Crews take a memory card and plug in a USB lead through a window in a sensor box's aluminium side. The window needs a cover that opens and shuts by hand, without tools or loose fasteners, and keeps out dust and splashes.

Datum: centre of the window on the wall's outer face. The window is 22 mm wide and 24 mm high with 2 mm corner radii, in a wall 2 mm thick. The face with the sockets lies 4.5 mm behind the outer face. Vent slots begin 15 mm to each side of the centre and 17.5 mm above and below it; leave them open.

The box shakes in flight and works from −20 to 55 °C, often in full sun. The cover is opened after every flight. We need 100 a year.

A part that seals, holds itself and opens with a finger nail is best made of rubber in one piece. EPDM stands sun and cold. It is pressed in a simple two-part mould that parts under the rim, and the lip is stripped out by stretching it.

A rim 26 × 28 mm and 1.2 mm thick covers the window's edge by 2 mm all round. It stays 2 mm clear of the side vents and can be lifted with a nail.

Behind it a hollow skirt fills the window, 0.1 mm oversize on each side, so it seals by light pressure. Just behind the 2 mm wall the skirt swells into a lip 0.5 mm proud, which springs outward and holds the cover against vibration. The lip then tapers over 1 mm to lead the cover in. The skirt ends 3 mm deep, 1.5 mm short of the sockets.

The model, in CadQuery:

```python
"""Port cover. A rubber cap. The lip of its skirt springs behind the wall, and a finger nail lifts its rim."""

import cadquery as cq

SIDE_WALL = 2
PORT_W = 22
PORT_H = 24
PORT_RIM = 2
PORT_COVER_T = 1.2
PORT_GRIP = 0.1
PORT_LIP = 0.5


def port_outline(more=0):
    return cq.Sketch().rect(PORT_W + 2 * more, PORT_H + 2 * more).vertices().fillet(2 + more).reset()


def slab(sketch, start, end):
    """Extrudes a sketch between two heights."""
    return cq.Workplane("XY", origin=(0, 0, start)).placeSketch(sketch).extrude(end - start)


lip = (
    cq.Workplane("XY", origin=(0, 0, -SIDE_WALL - 1))
    .placeSketch(port_outline(-0.3), port_outline(PORT_LIP).moved(cq.Location(cq.Vector(0, 0, 1))))
    .loft()
)

result = (
    slab(port_outline(PORT_RIM), 0, PORT_COVER_T)
    .union(slab(port_outline(PORT_GRIP), -SIDE_WALL, 0))
    .union(lip)
    .cut(slab(port_outline(-PORT_COVER_T), -SIDE_WALL - 1, 0))
)
```
